Brings one phase into a rectifier module and joins two diodes. Datum: terminal screw's axis; y towards the rear wall, z from the heat sink.

- Diode tops at z 8.53: 13.5 mm square at y −7.5, 16.5 mm square at y −32.5.
- Current: 245 A rms to the first, 173 A on to the second.
- Housing top at z 30, with a 19 x 2 mm slot at y 10.5 and an M6 nut under the screw. The housing is lowered over this part.
- Clamp 4,200 N under a 14 mm washer.
- Hard resin surrounds it from z 18.5 to 26.5, in a space 23.5 mm wide, y 7.75 to 13.75, and must hold it against cable pull.
- The housing moves slightly with temperature; the diodes must not feel it.
- Rear wall at y 14.2. A live strip crosses above y −22.5 to 5 at z 14.75; keep 2 mm away.
- Neighbours at 25.5 mm pitch, 5.5 mm air between tabs.
- 150,000 yearly.

One copper strip, 1.5 mm thick and nickel plated, runs from the diodes to the screw without a joint. A progressive die makes it; the tab stays upright until the housing is on.

The width of 18.5 mm passes the slot and leaves 7 mm between neighbours. Towards the second diode, with only 173 A to carry, it narrows to 15 mm.

An arch between the diodes lets them move apart; its top at z 12.3 stays 2.4 mm below the crossing strip. Behind the first diode the strip runs free for about 13.5 mm and rises in a loop set 2.3 mm outwards, which bends when the housing moves.

Two ears, 1 mm wide each, key the riser into the resin.

Notches 1.5 mm deep mark the fold, where the current density is 245 / (15.5 × 1.5) = 10.5 A/mm². The screw hole is oblong, 7.6 x 6.4 mm, so the folded tab still finds its nut.

The part in CadQuery (millimetres):

```python
"""AC terminal. Its foot is the phase strap on one plus and one minus diode. A free span and a loop keep the case's growth off them."""

import math
import cadquery as cq

WIDTH = 66.5
TOP_Z = 30
BASE_T = 3
AC_HOLE, AC_WIDTH, AC_REACH, AC_CLIP = 6.4, 18.5, 10.5, 0.8
AC_Y = 16
STRIP_T, FOLD_R, TAB_NOSE = 1.5, 1.5, 10                    # the plated tab folds over one thickness
BEND_R = 1.2                                                # bends made in the die, before plating
HOLE_STRETCH = 1.2                                          # the oblong hole finds the nut after folding
NOTCH, NOTCH_L, NOTCH_R, NOTCH_Z = 1.5, 5, 0.75, 27.7       # the tab folds between these notches
MINUS_Y = -16.5
FOIL_T = 0.3
TILE_T = 0.63
SOLDER_T = 0.2                                              # under and over each clad tile
DIE_T = 0.4
PLATE_T = 0.8
CARRIER, CARRIER_T = 16.5, 1.2                              # molybdenum behind the whole cathode
ARCH_RISE, ARCH_Y, ARCH_Z = 3.1, -2.3, 14.5                 # expansion arch between the diodes; the cut that narrows the strip reaches up to ARCH_Z
LOOP_OUT, LOOP_Z = 2.3, 14                                  # relief loop of the AC risers
STRAP_W, STRAP_SHOULDER_Y = 15, 3                           # narrower where it feeds one diode only
EAR, EAR_L, EAR_Z = 1, 3, 22.5                              # the epoxy grips two ears on each riser
TILE_Z = BASE_T + SOLDER_T + FOIL_T
RAIL_Z = TILE_Z + TILE_T + FOIL_T + SOLDER_T
STACK_Z = RAIL_Z + STRIP_T
STRAP_Z = STACK_Z + CARRIER_T + DIE_T + PLATE_T
MID_R, FOLD_MID_R = BEND_R + STRIP_T / 2, FOLD_R + STRIP_T / 2
ARCH = [(-ARCH_RISE, 0), (0, ARCH_RISE), (ARCH_RISE, 0)]
STRAP_MID = STRAP_Z + STRIP_T / 2
TAB_MID = TOP_Z + STRIP_T / 2
AC_LOOP = [(AC_REACH + LOOP_OUT, STRAP_MID), (AC_REACH + LOOP_OUT, LOOP_Z), (AC_REACH, LOOP_Z + LOOP_OUT)]
AC_PATH = [(MINUS_Y - CARRIER / 2 - AC_Y, STRAP_MID),
           *[(ARCH_Y - AC_Y + along, STRAP_MID + rise) for along, rise in ARCH], *AC_LOOP]


def bent_strip(path, radii, width):
    """A strip centred on path (y, z), with one mid-thickness radius for each bend."""
    half = STRIP_T / 2
    points = [cq.Vector(*p) for p in path]
    along = [(b - a).normalized() for a, b in zip(points, points[1:])]
    across = [cq.Vector(-d.y, d.x) for d in along]

    bends = []
    for i, radius in enumerate(radii):
        middle = (across[i] + across[i + 1]).normalized()
        r = math.copysign(radius, along[i].cross(along[i + 1]).z)  # positive for a left turn
        center = points[i + 1] + middle * (r / middle.dot(across[i]))
        normals = (across[i], middle, across[i + 1])
        bends.append(([center + n * (half - r) for n in normals],
                      [center + n * (-half - r) for n in normals]))

    start = points[0] + across[0] * half
    outline = cq.Workplane("YZ", origin=(-width / 2, 0, 0)).moveTo(start.x, start.y)
    for (a, b, c), _ in bends:
        outline = outline.lineTo(a.x, a.y).threePointArc((b.x, b.y), (c.x, c.y))
    for end in (points[-1] + across[-1] * half, points[-1] - across[-1] * half):
        outline = outline.lineTo(end.x, end.y)
    for _, (a, b, c) in reversed(bends):
        outline = outline.lineTo(c.x, c.y).threePointArc((b.x, b.y), (a.x, a.y))
    start = points[0] - across[0] * half
    return outline.lineTo(start.x, start.y).close().extrude(width)


# A strip along the path, its riser, and the tab folded over the nut
path = [*AC_PATH, (AC_REACH, TAB_MID), (-TAB_NOSE, TAB_MID)]
strip = bent_strip(path, [MID_R] * (len(path) - 3) + [FOLD_MID_R], AC_WIDTH)

hole = (
    cq.Workplane("XY", origin=(0, 0, TAB_MID - STRIP_T))
    .slot2D(AC_HOLE + HOLE_STRETCH, AC_HOLE, 90)
    .extrude(2 * STRIP_T)
)
corners = (                                                 # clipped corners
    cq.Workplane("XY", origin=(0, -TAB_NOSE, TAB_MID - STRIP_T))
    .rarray(AC_WIDTH, 1, 2, 1)
    .polygon(4, 2 * AC_CLIP)
    .extrude(2 * STRIP_T)
)
tab_notches = (
    cq.Workplane("XY", origin=(0, AC_REACH - FOLD_MID_R - NOTCH_R + NOTCH_L / 2, TAB_MID))
    .rarray(AC_WIDTH, 1, 2, 1)
    .box(2 * NOTCH, NOTCH_L, 2 * STRIP_T)
    .edges("|Z").fillet(NOTCH_R)
)
riser_notches = (
    cq.Workplane("XZ", origin=(0, AC_REACH, NOTCH_Z + NOTCH_L / 2))
    .rarray(AC_WIDTH, 1, 2, 1)
    .box(2 * NOTCH, NOTCH_L, 2 * STRIP_T)
    .edges("|Y").fillet(NOTCH_R)
)
ears = (
    cq.Workplane("XZ", origin=(0, AC_REACH, EAR_Z))
    .rarray(AC_WIDTH, 1, 2, 1)
    .box(2 * EAR, EAR_L, STRIP_T)
    .edges("|Y").fillet(NOTCH_R)
)
shoulders = (
    cq.Workplane("XY", origin=(0, STRAP_SHOULDER_Y - AC_Y - WIDTH / 2, ARCH_Z / 2))
    .rarray(STRAP_W + AC_WIDTH, 1, 2, 1)
    .box(AC_WIDTH, WIDTH, ARCH_Z)
    .edges("|Z").fillet(NOTCH_R)
)

result = (
    strip.cut(hole)
    .cut(corners)
    .cut(tab_notches)
    .cut(riser_notches)
    .union(ears)
    .cut(shoulders)
)
```
